The user of our sample-extraction manifold sets the vacuum by letting air in through a hand-turned ring. This note covers that ring; 500 are needed a year.

It turns on a polypropylene spigot of 21.1 mm diameter, between a 26 mm shoulder and a 25 mm nut that stand 10.3 mm apart. A 4 mm vent in the spigot, 5 mm from the shoulder, leads to the vacuum line. Above the ring, a gauge's bezel comes down to 15 mm from the axis.

About a third of a turn should take the vent from sealed to fully open, gradually enough to set any vacuum up to 66 kPa. Fully open, it should leave only about 2 kPa with a 30 L/min pump running. The ring must stay where it is left and turn with about 150 N mm, by fingertips. It works at 5 to 40 °C, and solvent vapour reaches it.

One ring has to be seal, valve and knob. I turn it from PTFE, which slides smoothly without grease and ignores the solvents.

The bore is 21.0 mm, 0.1 mm tight on the spigot. That grip seals the vent and holds the setting. PTFE changes size near 19 °C, so the bore is measured at 23 °C.

A crescent milled in the bore, 2.5 mm wide, is 1.5 mm deep at a 4 mm radial hole and fades out 70° either side. With the hole 120° from the vent, about 39° of plain bore seals the vent's near edge. Turning back uncovers a slowly deepening groove, then the hole itself. At 2 kPa air enters at about 58 m/s, so the hole passes 0.7 × 12.6 mm² × 58 m/s = 0.5 L/s, or 30 L/min.

The outside, to be knurled, is 27.5 mm. It stands 0.75 mm proud of the shoulder, clears the bezel by 1.25 mm and needs 150 / 13.75 = 11 N at the fingers. A length of 10 mm leaves 0.3 mm of end play.

The part in OpenSCAD (millimetres):

```openscad
// Bleed ring. Knurled; the knurl is left undrawn

$fn = 96;

RING_D = 27.5;  // its fine knurl stands proud of body and nut
RING_L = 10;
RING_BREAK = 0.3;
SPIGOT_D = 21;
VENT_D = 4;
METER_D = 20;
METER_W = 2.5;
METER_DEPTH = 1.5;
METER_OFF = (SPIGOT_D - METER_D) / 2 + METER_DEPTH;

module ring_blank() {
    ro = RING_D / 2;
    ri = SPIGOT_D / 2;
    b = RING_BREAK;
    rotate_extrude()
        polygon([
            [ri + b, 0], [ro - b, 0],
            [ro, b], [ro, RING_L - b],
            [ro - b, RING_L], [ri + b, RING_L],
            [ri, RING_L - b], [ri, b]
        ]);
}

difference() {
    ring_blank();
    translate([0, METER_OFF, RING_L / 2])
        cylinder(d = METER_D, h = METER_W, center = true);
    translate([0, 0, RING_L / 2])
        rotate([-90, 0, 0])
            cylinder(d = VENT_D, h = RING_D);
}
```
